This door closes the battery bay in a sweeper's right flank. Positions are x from the tail and z from the ground. It lies in a recess 32 mm deep whose walls lean out 4°. At the recess's floor the upper wall runs level at z 936 to x 860, then bends down through 17° at radius 804 and 70° at radius 339, and on to the foot. The rear hood's edge is at x 660 and the body's foot at z 555. The outside must follow the flank: flat to x 900, then curving in by 17 mm at the front. An edge seal needs 5.5 mm between rim and recess floor. Two hinges rivet on at x 690, z 622, 678, 822 and 878, with 4 mm rivets. A quarter-turn lock, 20 mm with flats 18 apart, sits at x 1,108, z 825. Sun, rain, careless hands. 300 a year.

A shallow tray, 660 × 371 mm, suits vacuum forming: one cheap tool, and a draw of only 26.5 mm. ASA keeps its colour and toughness in the sun. The wall is 3.3 mm.

The sides have 4° of draft, so the door leaves its tool and the gap to the recess widens outward. Along the upper wall it is about 4 mm at the rim, and the door swings out without rubbing. The face takes the flank's curve, and a 7 mm radius round it avoids a thin, sharp corner where the sheet stretches most.

I trim the rim in one level cut, 5.5 mm above the recess floor, so one size of edge seal runs all the way round. The rivet holes are 4.2 mm. The lock's hole is a double D, 20.5 mm and 18.5 across the flats, which stops the barrel turning with the key. It is cut square to the curved face.

The part in build123d (millimetres):

```python
"""Right door, drawn lying flat: x is the brief's x, y is the brief's z, and z points outward from the recess's floor."""

from functools import cache
from math import asin, cos, sin
from build123d import *

CUT, COMMON = Mode.SUBTRACT, Mode.INTERSECT
RIGHT, LEFT = SIDES = (-1, 1)
HALF_WIDTH = 430  # at the waist
TAPER_X, TAPER_END, TAPER = 900, 1520, 36  # the flanks draw in toward the nose
TAIL_BOW, TAIL_CORNER = 30, 60
SHELL_WALL = 5
DOOR_WALL = 3.3
DOOR_X, DOOR_TOP, DOOR_FOOT, DOOR_CURVE_X = 672, 932, 561, 860
DOOR_ARCS = ((800, 17), (335, 70))  # radius and sweep of the quarter round
REBATE = 32
GASKET = 3
DOOR_RIM = 5.5  # over the land, so that the edge seal's bulb runs on over the hinges' feet
DRAFT, EDGE_R = 4, 7
HINGE_ZS, LOCK_AT = (650, 850), (1108, 825)
LOCK_FLATS = 18
STEM_HOLE = 20.5
HINGE_SCREW_X = 20
HINGE_RIVET_X = 18
HINGE_SCREW_PITCH = 56


def drilled(holes):
    """Cuts holes given as (mouth, direction, diameter, depth)."""
    add([Solid.make_cylinder(d / 2, deep, Plane(at, z_dir=way)) for at, way, d, deep in holes], mode=CUT)


def grid(dx, dy, centre=(0, 0)):
    return sorted({(centre[0] + i * dx / 2, centre[1] + j * dy / 2) for i in SIDES for j in SIDES})


def taper_at(x):
    """How far a flank has drawn in at x, and its angle there in radians."""
    bow = ((TAPER_END - TAPER_X) ** 2 + TAPER ** 2) / (2 * TAPER)
    turn = asin(max(x - TAPER_X, 0) / bow)
    return bow * (1 - cos(turn)), turn


def plan(half, tail, inset):
    """The body from above: a bowed tail, round corners, and flanks that draw in toward the nose."""
    half, tail = half - inset, tail + inset
    with BuildSketch() as shape:
        with BuildLine():
            ThreePointArc((tail + TAIL_BOW, half), (tail, 0), (tail + TAIL_BOW, -half))
            for s in SIDES:
                Line((tail + TAIL_BOW, s * half), (TAPER_X, s * half))
                TangentArc((TAPER_X, s * half), (TAPER_END, s * (half - TAPER)), tangent=(1, 0))
            Line((TAPER_END, TAPER - half), (TAPER_END, half - TAPER))
        make_face()
        fillet(shape.vertices().group_by(Axis.X)[0], TAIL_CORNER - inset)
    return shape.sketch


def door_outline(inset=0, rear=DOOR_X, foot=DOOR_FOOT, corner=14):
    with BuildSketch() as shape:
        with BuildLine():
            edge = Line((rear + inset, DOOR_TOP - inset), (DOOR_CURVE_X, DOOR_TOP - inset))
            for radius, sweep in DOOR_ARCS:
                edge = JernArc(edge @ 1, edge % 1, radius - inset, -sweep)
            toe = edge @ 1 + (edge % 1) * ((foot + inset - (edge @ 1).Y) / (edge % 1).Y)
            Polyline(edge @ 1, toe, (rear + inset, foot + inset), (rear + inset, DOOR_TOP - inset))
        make_face()
        offset(amount=-corner)
        offset(amount=corner)
    face = shape.sketch.face()
    return face if face.normal_at().Z > 0 else -face


@cache
def door_body(inset):
    """The right door, lying on its rebate's land."""
    with BuildPart() as door:
        extrude(Plane.XY.offset(GASKET - 8) * door_outline(inset - 1, corner=16 - inset), 50, taper=DRAFT)
        bow = Plane((0, 500, REBATE - HALF_WIDTH), (1, 0, 0), (0, 1, 0))
        extrude(bow * plan(HALF_WIDTH, 0, inset), 500, dir=(0, 1, 0), mode=COMMON)
        fillet([e for f in door.faces() if f.normal_at().Z > 0.9 for e in f.edges() if e.bounding_box().size.X > 0.01 or e.center().X < TAPER_X - 1], EDGE_R - inset)
    return door.part


def through(seat, d, at=(0, 0), wall=SHELL_WALL):
    """A hole through the wall under a seat."""
    return tuple(seat.from_local_coords((*at, 2))), tuple(-seat.z_dir), d, wall + 6


def lock_hole():
    """The double-D cut-out of a quarter-turn lock."""
    with BuildSketch() as shape:
        Circle(STEM_HOLE / 2)
        Rectangle(STEM_HOLE + 2, LOCK_FLATS + 0.5, mode=COMMON)
        fillet(shape.vertices().filter_by(lambda v: abs(v.Y) > 1), 4)
    return shape.sketch


HINGE_SCREWS, HINGE_RIVETS = (grid(0, HINGE_SCREW_PITCH, (x, 0)) for x in (HINGE_SCREW_X, HINGE_RIVET_X))


def door_holes(side):
    top = Plane.XY.offset(REBATE)
    return [through(top, 4.2, (-side * (DOOR_X + x), z + y)) for z in HINGE_ZS for x, y in HINGE_RIVETS]


def door_lock_seat(side):
    """In the door's own coordinates."""
    drop, turn = taper_at(LOCK_AT[0])
    return Plane((-side * LOCK_AT[0], LOCK_AT[1], REBATE - drop), (0, 1, 0), (-side * sin(turn), 0, cos(turn)))


with BuildPart() as door:
    add(door_body(0))
    add(door_body(DOOR_WALL), mode=CUT)
    split(bisect_by=Plane.XY.offset(DOOR_RIM))
    drilled(door_holes(RIGHT))
    extrude(door_lock_seat(RIGHT) * lock_hole(), 6, both=True, mode=CUT)

result = door.part
```
